- Carries two wheels, hull and deck on one side of a 190 kg skid-steered vehicle; 200 a year.
- Datum: x from mid-length, z from the ground, y outward from the hull's flat side (x ±252, z 260 to 355).
- Hull: M8 at (±228, 277), (±236, 339).
- Axles at (±280, 170): M14 screw from the hull side under a 22 mm sealed cap; outside, a torque plate 45.7 square, one axis pointing inward and 56° up, with two M4 at 17/17 on its diagonal, on both legs the one 45° anticlockwise from that axis, seen from outside.
- Deck on top, its underside at z 359: M5 at x 0, ±112, ±224, y 9.
- Covers outside, M4: z 352.5, nine at pitch 61; z 271.5, five at pitch 60; (±161.4, 246.7), (±187.1, 216.1), (±260.9, 287.3), (±291.6, 227.2), (±322.2, 167).
- Keep open: 42 round at (±177.7, 321.7), 20 at (0, 296).
- Each wheel, at the ground, y 116.5: 466 N up, 227 sideways, 234 lengthwise.
- Mud, salt, -35 to +60 °C.

The wheel loads bend the leg most at the lower hull bolt. With a plate 20 thick the moment is 466 x 0.1065 + 227 x 0.277 = 113 N m. A solid spine 24 wide, from axle to bolt, has a section modulus of 1,600 mm³ and sees 70 MPa before twist and the bolt's hole are counted. That load returns with every turn, so I choose 7075-T6 over softer alloys.

Legs and side are one milled plate, with no joint where the moment is greatest. The 20 mm also lets the deck's M5 threads run down its edge.

Away from the spine, metal is only needed between screws. Behind the hull the plate is cut through, which also passes plug and vent. The legs keep a 2 mm floor that closes them toward the inside. Rails are 3.5 and most ribs 3 wide, with corners of 5.5 for a stout cutter.

The torque plate is sunk 2 mm, so the pocket's walls take the axle's torque and not its two screws. The cap's bore has a 20° lead-in for its O-ring.

The part in CadQuery (millimetres):

```python
"""Side frame. Two legs and the hull's side in one plate, pocketed from outside.

Here y is the height over the ground, and z runs outward from the plate's outer face; the hull's flat side is at z = -20.
"""

import math
import cadquery as cq

WHEEL_X = 280  # half the wheelbase
TYRE_D = 340
AXLE_Z = TYRE_D / 2
DECK_Z, DECK_T = 367, 8
HULL_X, HULL_Y = 252, 156  # half length, half width
HULL_TOP = DECK_Z - DECK_T
FRAME_T = 20
FRAME_Y = HULL_Y + FRAME_T
BOTH = (-1, 1)
PITCH = {3: 0.5, 4: 0.7, 5: 0.8, 6: 1, 8: 1.25, 14: 2}
CLEAR = {3: 3.4, 4: 4.5, 5: 5.5, 6: 6.6, 8: 9, 14: 15}
BREAK = 0.3  # on the open edges of pieces too long for the tumbler
PLATE_W = 46
PLATE_R = 6.5
PLATE_SUNK = 2
PLATE_SCREW = 17
PLATE_WALL = 3
AXLE_SCREW = 14
CAP_BORE_R = 11
CAP_BORE_DEEP = 12
CAP_LEAD, CAP_LEAD_ANGLE = 1.2, 20  # the bore's lead-in to ISO 3601-2, wider than the free O-ring
LEG_R, LEG_FRONT, LEG_BACK = 48, 63, 50  # end radius, slopes of the two edges
LEG_ANGLE = 56
ARCH_Z, KNEE_R, FRAME_BEVEL = 265, 20, 2
RAIL, RIB, HIP_RIB_W, FRAME_FLOOR, POCKET_R = 3.5, 3, 6, 2, 5.5
SPINE, SPINE_AHEAD, BOLT_RIB = 24, 6, 16  # solid from the axle to the lower bolt, which it passes so far ahead, and on to the upper, for the bending and twist of a skid turn
BOLT_BOSS_R, SCREW_BOSS_R, DECK_BOSS_R, POST_X = 10, 5, 7, 205
BOLT_SINK_D, BOLT_SINK = 14, 9
SCREW_INSET, TOP_PITCH, BOTTOM_PITCH, LEG_PITCH = 6.5, 61, 60, 67.5
LOW_SCREW = 95
COVER_TAP = 6.4
COVER_DRILL = 7.5
PLATE_TAP = 8.5
PLATE_DRILL = 10
DECK_TAP = 10
DECK_DRILL = 12
TUBES = [(s * x, z) for s in BOTH for x, z in ((228, 277), (236, 339))]
DECK_PITCH, DECK_ROW = 112, 165
DECK_SCREWS = [(k * DECK_PITCH, s * DECK_ROW) for s in BOTH for k in range(-2, 3)]


def polar(r, angle):
    return r * math.cos(math.radians(angle)), r * math.sin(math.radians(angle))


def shifted(point, length, angle):
    dx, dy = polar(length, angle)
    return point[0] + dx, point[1] + dy


def placed(place, point):
    return (place * cq.Location(cq.Vector(*point))).toTuple()[0][:2]


def both_ways(points):
    """The points and their mirror images in x."""
    return [*points, *[(-x, y) for x, y in reversed(points) if x]]


def tapped_hole(spots, size, thread, drilled):
    """A blind thread with its tap drill, down from each of the workplane's points."""
    return spots.cboreHole(round(size - PITCH[size] + 0.01, 1), size, thread, drilled)


PLATE_SCREW_SPOTS = [(s * PLATE_SCREW, s * PLATE_SCREW) for s in BOTH]
AXLE_AT = (WHEEL_X, AXLE_Z)


def arch(inset, top_inset, radius):
    """The face of a side, so far inside the frame's edge."""
    r, end_x, top, low = LEG_R - inset, HULL_X - inset, HULL_TOP - top_inset, ARCH_Z + inset
    reach = LEG_R * math.sin(math.radians(LEG_FRONT)) - inset  # from the axle to the leading edge
    toe = shifted(AXLE_AT, r, 90 - LEG_FRONT - math.degrees(math.acos(reach / r)))
    sole = shifted(AXLE_AT, r, -70)
    heel = shifted(AXLE_AT, r, 270 - LEG_BACK)
    knee = (end_x, toe[1] + (toe[0] - end_x) * math.tan(math.radians(LEG_FRONT)))
    hip = (heel[0] - (low - heel[1]) / math.tan(math.radians(LEG_BACK)), low)
    outline = (
        cq.Workplane()
        .moveTo(end_x, top)
        .lineTo(-end_x, top)
        .lineTo(-knee[0], knee[1])
        .lineTo(-toe[0], toe[1])
        .threePointArc((-sole[0], sole[1]), (-heel[0], heel[1]))
        .lineTo(-hip[0], hip[1])
        .lineTo(*hip)
        .lineTo(*heel)
        .threePointArc(sole, toe)
        .lineTo(*knee)
        .close()
    )
    side = cq.Face.makeFromWires(outline.val())
    for (x, y), size in (((end_x, top), radius), (knee, 8), (toe, 8), (hip, KNEE_R + inset)):
        corners = [min(side.Vertices(), key=lambda v: math.dist(v.toTuple()[:2], (s * x, y))) for s in BOTH]
        side = side.fillet2D(size, corners)
    return side


HEEL_SCREW = shifted(AXLE_AT, LEG_R - SCREW_INSET, 270 - LEG_BACK)
TOE_SCREW = shifted((WHEEL_X + LEG_R, AXLE_Z), -SCREW_INSET, 90 - LEG_FRONT)
LEG_NODES = [shifted(HEEL_SCREW, LEG_PITCH, 180 - LEG_BACK), *[shifted(TOE_SCREW, k * LEG_PITCH, 180 - LEG_FRONT) for k in (1, 2)]]
LEG_SCREWS = [shifted(HEEL_SCREW, up, 180 - LEG_BACK) for up in (2 * LEG_PITCH, LOW_SCREW)]
COVER_SCREWS = [*[(k * TOP_PITCH, HULL_TOP - SCREW_INSET) for k in range(-4, 5)], *[(k * BOTTOM_PITCH, ARCH_Z + SCREW_INSET) for k in range(-2, 3)], *both_ways(LEG_SCREWS)]
LEG_COVER_SCREWS = [TOE_SCREW, *LEG_NODES[1:]]
LEG_PLACES = [
    cq.Location(cq.Vector(-WHEEL_X, AXLE_Z, 0), cq.Vector(0, 0, 1), LEG_ANGLE),
    cq.Location(cq.Vector(WHEEL_X, AXLE_Z, 0), cq.Vector(0, 0, 1), 180 - LEG_ANGLE),
]
FRAME_COVER_SCREWS = [*COVER_SCREWS, *both_ways(LEG_COVER_SCREWS)]
FRAME_PLATE_SCREWS = [placed(leg, spot) for leg in LEG_PLACES for spot in PLATE_SCREW_SPOTS]
LOW_BOLT, TOP_BOLT = TUBES[2:]
TOP_NODE, LOW_NODE = (2 * TOP_PITCH, HULL_TOP - SCREW_INSET), (BOTTOM_PITCH, ARCH_Z + SCREW_INSET)
HIP_RIB = [(2 * BOTTOM_PITCH, ARCH_Z + HIP_RIB_W / 2), (POST_X, ARCH_Z + HIP_RIB_W / 2)]
SPINE_TOP = shifted(LOW_BOLT, SPINE_AHEAD, 90 - LEG_FRONT)
FRAME_RIBS = {  # of one half, by their width
    RIB: [(LOW_NODE, (TOP_PITCH, TOP_NODE[1])), (TOP_NODE, (POST_X - 45, HIP_RIB[0][1])), (LOW_BOLT, LEG_SCREWS[1]), (AXLE_AT, shifted(AXLE_AT, LEG_R, 315 - LEG_ANGLE)),
          (AXLE_AT, TOE_SCREW)],
    HIP_RIB_W: [HIP_RIB, (HIP_RIB[1], LOW_BOLT)],
    SPINE: [(AXLE_AT, SPINE_TOP)],
    BOLT_RIB: [(SPINE_TOP, TOP_BOLT)],
}


def plate_pockets(grown=0):
    width = PLATE_W + 2 * grown
    return cq.Sketch().push(LEG_PLACES).rect(width, width).reset().vertices().fillet(PLATE_R + grown).reset()


def frame_pockets():
    # windows behind the hull's side, and pockets with a floor in the legs, all between rails, ribs and bosses
    path = cq.Workplane(obj=arch(RAIL + POCKET_R, RAIL + POCKET_R, 1)).extrude(-1)  # where the middle of the cutter can go
    for spots, r in ((FRAME_COVER_SCREWS, SCREW_BOSS_R), (TUBES, BOLT_BOSS_R), ([(x, HULL_TOP - DECK_TAP + 2) for x, y in DECK_SCREWS if y > 0], DECK_BOSS_R)):
        path = path.pushPoints(spots).circle(r + POCKET_R).cutBlind(-1)
    path = path.cut(cq.Workplane().placeSketch(plate_pockets(PLATE_WALL + POCKET_R)).extrude(-1))
    for width, ribs in FRAME_RIBS.items():
        slot_w = width + 2 * POCKET_R
        for (x0, y0), (x1, y1) in ribs:
            length = math.dist((x0, y0), (x1, y1))
            for s in BOTH:
                angle = math.degrees(math.atan2(y1 - y0, s * (x1 - x0)))
                path = path.pushPoints([(s * (x0 + x1) / 2, (y0 + y1) / 2)]).slot2D(length + slot_w, slot_w, angle).cutBlind(-1)
    faces = [cq.Face.makeFromWires(face.outerWire().offset2D(POCKET_R)[0]) for face in path.faces(">Z").vals() if face.Area() > 15]
    behind_hull = [abs(face.Center().x) < POST_X and face.Center().y > ARCH_Z for face in faces]
    return [[face for face, hidden in zip(faces, behind_hull) if hidden == through] for through in (True, False)]


CAP_MOUTH_R = CAP_BORE_R + CAP_LEAD * math.tan(math.radians(CAP_LEAD_ANGLE))

windows, pockets = frame_pockets()
frame = (
    cq.Workplane(obj=arch(0, 0, 3))
    .extrude(-FRAME_T)
    .faces("<Z").edges().chamfer(FRAME_BEVEL)
    .faces(">Z").edges().chamfer(BREAK)
    .cut(cq.Workplane().newObject(windows).extrude(-FRAME_T))
    .cut(cq.Workplane().newObject(pockets).extrude(-(FRAME_T - FRAME_FLOOR)))
    .cut(cq.Workplane().placeSketch(plate_pockets()).extrude(-PLATE_SUNK))
    .pushPoints(TUBES)
    .cboreHole(CLEAR[8], BOLT_SINK_D, BOLT_SINK, FRAME_T)
)
frame = tapped_hole(frame.pushPoints(FRAME_COVER_SCREWS), 4, COVER_TAP, COVER_DRILL)

plate_seat = cq.Workplane("XY", origin=(0, 0, -PLATE_SUNK))
frame = tapped_hole(frame.copyWorkplane(plate_seat).pushPoints(FRAME_PLATE_SCREWS), 4, PLATE_TAP, PLATE_DRILL)

hull_side = cq.Workplane(cq.Plane(origin=(0, 0, -FRAME_T), xDir=(1, 0, 0), normal=(0, 0, -1)))
axles = [(s * WHEEL_X, -AXLE_Z) for s in BOTH]
frame = (
    frame.copyWorkplane(hull_side)
    .pushPoints(axles)
    .cskHole(2 * CAP_BORE_R, 2 * CAP_MOUTH_R, 2 * CAP_LEAD_ANGLE, CAP_BORE_DEEP)
    .pushPoints(axles)
    .hole(CLEAR[AXLE_SCREW], FRAME_T)
)

deck_seat = cq.Workplane(cq.Plane(origin=(0, HULL_TOP, DECK_ROW - FRAME_Y), xDir=(1, 0, 0), normal=(0, 1, 0)))
frame = tapped_hole(frame.copyWorkplane(deck_seat).pushPoints([(x, 0) for x, y in DECK_SCREWS if y > 0]), 5, DECK_TAP, DECK_DRILL)

result = frame
```
